A spinning laser scanner looks out over the top of a household robot, and needs a fixed cap to keep hands and furniture off it. The scanner's head is 58 mm across and rises 10.8 mm above the robot's top face; its two optical openings span 1 to 8 mm above that face and must see out all round, with as little in the way as possible.

Around the head's axis the 3 mm thick top has three holes for 2.2 mm thread-forming screws, 9.5 mm long, driven from inside. They lie on a 34.5 mm radius, 120° apart. Sofas limit the cap to 28 mm above the top face. When the owner turns the robot over to clean it, all 3.2 kg rest on this cap. We build 50,000 robots a year.

Three screw holes suggest a roof on three posts, moulded in one piece of ABS. The roof is a disc 77 mm across and 2 mm thick, with a shallow rim. Its underside clears the spinning head by 1.2 mm, and the rim ends 9 mm above the robot's top, just over the scanner's view.

The posts are 4.8 mm across at the foot and about 5.1 at the roof. Each hides about 8° of the view, and they stay 2.9 mm clear of the head. Upside down, the robot puts 31 N on the cap, most of it on the rear post, as the robot's centre of gravity lies behind the scanner's axis. Even all 31 N on the 15 mm² around one screw hole is only about 2 MPa, which ABS carries easily.

The screw holes are 10 mm deep, enough for the 6.5 mm of thread that gets through the top. A 3 mm radius round the upper edge lets the cap slide under furniture. It all draws straight, without slides.

The model, in build123d:

```python
"""Turret, drawn upside down: the roof's upper face is at z = 0, the posts' feet meet the robot's top face at z = 14, and the scanner head's axis is at x = -21, y = 0."""

from math import acos, cos, radians, sin, tan
from build123d import *

def polar(r, angle, about=(0, 0)):
    return about[0] + r * cos(radians(angle)), about[1] + r * sin(radians(angle))


DRAFT = 0.7
WALL = 2
LEAD_IN = 0.3
SMALL = 2.2
TOP = 14
LIDAR = (-21, 0)
TURRET_D = 77
TURRET_POSTS = [polar(34.5, a, LIDAR) for a in (0, 120, 240)]


def upward(edges):
    face = Face(Wire(edges))
    return face if face.normal_at().Z > 0 else -face


def closed(arcs):
    """A face through (start, middle, end) arcs and the straight lines between them."""
    edges = []
    for (a, middle, b), following in zip(arcs, arcs[1:] + arcs[:1]):
        if middle is not None:
            edges.append(Edge.make_three_point_arc(a, middle, b))
        if (b - following[0]).length > 1e-6:
            edges.append(Edge.make_line(b, following[0]))
    return upward(edges)


def outline(*corners):
    """A polygon; a third number rounds that corner."""
    points, arcs = [Vector(c[0], c[1]) for c in corners], []
    for k, p in enumerate(points):
        r = corners[k][2] if len(corners[k]) > 2 else 0
        u, v = (points[k - 1] - p).normalized(), (points[(k + 1) % len(points)] - p).normalized()
        half = acos(max(-1, min(1, u.dot(v)))) / 2
        arcs.append((p + u * r / tan(half), p + (u + v).normalized() * (r / sin(half) - r), p + v * r / tan(half)) if r > 0 else (p, None, p))
    return closed(arcs)


SIDE_VIEW = Plane((0, 0, 0), x_dir=(1, 0, 0), z_dir=(0, -1, 0))  # sketch in x and z, depth along -y


def cones(points, d0, d1, z0, z1, on=Plane.XY):
    planes = [Plane(on.from_local_coords((p[0], p[1], z0)), x_dir=on.x_dir, z_dir=on.z_dir * (1 if z1 > z0 else -1)) for p in points]
    return [Solid.make_cone(d0 / 2, d1 / 2, abs(z1 - z0), p) if d0 != d1 else Solid.make_cylinder(d0 / 2, abs(z1 - z0), p) for p in planes]


def taper(height, draft=DRAFT):
    return abs(height) * tan(radians(draft))


def bosses(points, d, tip, root, draft=DRAFT, on=Plane.XY):
    """Round bosses, d across at the tip."""
    add(cones(points, d, d + 2 * taper(root - tip, draft), tip, root, on))


def holes(points, d, mouth, floor, draft=0, on=Plane.XY):
    add(cones(points, d, d - 2 * taper(floor - mouth, draft), mouth, floor, on), mode=Mode.SUBTRACT)


def bores(points, d, mouth, floor, draft=0, on=Plane.XY):
    """Holes with a lead-in."""
    holes(points, d, mouth, floor, draft, on)
    add(cones(points, d + 2 * LEAD_IN, d - 2 * LEAD_IN, mouth, mouth + (2 if floor > mouth else -2) * LEAD_IN, on), mode=Mode.SUBTRACT)


def pilots(points, screw, mouth, floor, on=Plane.XY):
    """Cored holes for thread-forming screws, 0.8 d at the mouth."""
    bores(points, 0.8 * screw, mouth, floor, 0.55, on)


def turned(profile, at=(0, 0), mode=Mode.ADD):
    """A (radius, z) profile revolved about the upright through a point."""
    revolve(outline(*profile).moved(Pos(*at) * SIDE_VIEW.location), Axis((*at, 0), (0, 0, 1)), mode=mode)


with BuildPart() as part:
    turned([(0, 0), (TURRET_D / 2, 0, 3), (TURRET_D / 2, 5), (TURRET_D / 2 - WALL + 0.1, 5), (TURRET_D / 2 - WALL, WALL, 1), (0, WALL)], LIDAR)
    bosses(TURRET_POSTS, 4.8, TOP, 1)
    pilots(TURRET_POSTS, SMALL, TOP, TOP - 10)

result = part.part
```
